- Seals the gap between the top edge of a wall panel and the ceiling in a cleanroom air shower, so that dust from the cable bay behind stays out of the chamber.
- Datum: the panel's visible face, at its mid-length.
- The panel's top edge is a folded steel ledge, 1376 mm long and 15 mm deep. The ceiling lies 2 mm above it and is flat to 11.5 mm behind the panel's face, where its edge starts to bend up.
- Two 4 mm pins pass from the ceiling into the ledge, 500 mm each side of the middle and 8 mm behind the face.
- The seal stays on the panel when this is taken down, and must survive refitting.
- Two M4 screws, 1306 mm apart, pull the panel up against the seal.
- There is hardly any pressure across it.
- It meets 70% isopropanol from wiping, at 5 to 35 °C.
- 600 a year.

A 2 mm gap with little pressure across it needs only a soft strip. This one is 3 mm thick, so the panel squeezes it by a third. That takes up small waves in ledge and ceiling. Only its rear 2.5 mm, under the ceiling's bend, is squeezed less.

- **Material:** soft, self-adhesive EPDM foam. It withstands isopropanol, and its adhesive keeps it on the panel. A firm rubber would resist the two screws that draw the panel up.
- **Width:** 12 mm, centred on the pins. It lies from 2 to 14 mm behind the face, within the 15 mm ledge and back from the visible edge.
- **Holes:** two of 5 mm, 1000 mm apart, let the 4 mm pins through without dragging on the foam. 3.5 mm of foam remains on each side of them.
- **Length:** 1376 mm, the whole ledge in one piece, so there is no joint to leak.

It is laser-cut from sheet, so the long strip needs no die.

The model, in CadQuery:

```python
"""Ceiling gasket. The origin is the middle of its underside, which sticks to the ledge, 8 mm behind the panel's visible face; z is up."""

import cadquery as cq

PANEL_L = 1376
PIN_Y = 500
CEILING_SEAL_T, CEILING_SEAL_W = 3, 12  # on an upper panel's top edge

length = PANEL_L
width = CEILING_SEAL_W
t = CEILING_SEAL_T
d = 5
corner = 1

result = (
    cq.Workplane("XY")
    .box(length, width, t, centered=(True, True, False))
    .edges("|Z")
    .fillet(corner)
    .faces(">Z")
    .workplane(origin=(0, 0, t))
    .pushPoints([(-PIN_Y, 0), (PIN_Y, 0)])
    .hole(d)
)
```
